Each phase lead of an earthing set ends on an aluminium clamp head and must be replaceable with a spanner.
- Lead: 25 mm² of fine copper strands, to be crimped with standard dies for that size (7 mm bore, 10 mm outside).
- Datum: the lower of two M6 threads in a flat, milled pad. The other is 24 mm above it. The pad is about 19 mm wide and reaches about 12 mm beyond each thread.
- The lead leaves straight down. A round collar stands there, 2 mm behind the plane of the pad, and must not be touched.
- Current: 4.6 kA for 1 s. Pull on the lead: 150 N.
- Rain gets into the joint.
- Yearly need: 15,000.

Copper tube, 10 mm outside with a 1.5 mm wall, gives the 7 mm bore that the dies expect and 40 mm² of metal round a 25 mm² lead. One end is flattened in a press and punched, so barrel and palm are one piece with no joint to heat up.

Flattening makes the palm two walls thick, 3 mm, and about 15 mm wide, which fits the pad. It is 40 mm long, with two 6.4 mm holes 24 mm apart and 8 mm beyond each. Two bolts spread the pressure and keep the lug from turning when the lead is pulled.

The barrel is 20 mm long, after a 12 mm transition. Its underside stays in the plane of the palm, so it passes the collar with 2 mm to spare.

Bare copper on wet aluminium would corrode the pad, so the lug is tinned, 8 µm thick.

CAD program (CadQuery, mm):

```python
"""Phase lug. The palm lies on the pad at z = 0, with its lower hole at the origin; the lead leaves along -x, which is down in use."""

from math import pi
import cadquery as cq

BOLT_PITCH = 24
LUG_D, LUG_WALL, LUG_HOLE, LUG_END, LUG_BARREL = 10, 1.5, 6.4, 8, 20
PALM_T, PALM_W, LUG_NECK = 2 * LUG_WALL, pi * (LUG_D - LUG_WALL) / 2 + LUG_WALL, 1.2 * LUG_D
holes = 2


def slot(plane, width, height):
    """Slot outline, drawn counterclockwise from its lower left corner."""
    x, r = (width - height) / 2, height / 2
    return (
        plane.moveTo(-x, -r)
        .lineTo(x, -r)
        .threePointArc((x + r, 0), (x, r))
        .lineTo(-x, r)
        .threePointArc((-x - r, 0), (-x, -r))
        .close()
    )


# The barrel is drawn round, as before crimping
flat, barrel = [
    cq.Workplane("YZ", origin=(x, 0, high / 2))
    for x, high in ((-LUG_END, PALM_T), (-LUG_END - LUG_NECK, LUG_D))
]

neck = slot(flat, PALM_W, PALM_T).copyWorkplane(barrel).circle(LUG_D / 2).loft()
palm = slot(flat, PALM_W, PALM_T).extrude(2 * LUG_END + (holes - 1) * BOLT_PITCH)
tube = barrel.circle(LUG_D / 2).extrude(-LUG_BARREL)
lug = neck.union(palm).union(tube)

taper = slot(
    barrel.circle(LUG_D / 2 - LUG_WALL).copyWorkplane(flat), PALM_W - PALM_T, 0.1
).loft()
bore = barrel.circle(LUG_D / 2 - LUG_WALL).extrude(-LUG_BARREL)
lug = lug.cut(taper).cut(bore)

bolts = (
    cq.Workplane("XY")
    .pushPoints([(k * BOLT_PITCH, 0) for k in range(holes)])
    .circle(LUG_HOLE / 2)
    .extrude(LUG_D, both=True)
)

result = lug.cut(bolts)
```
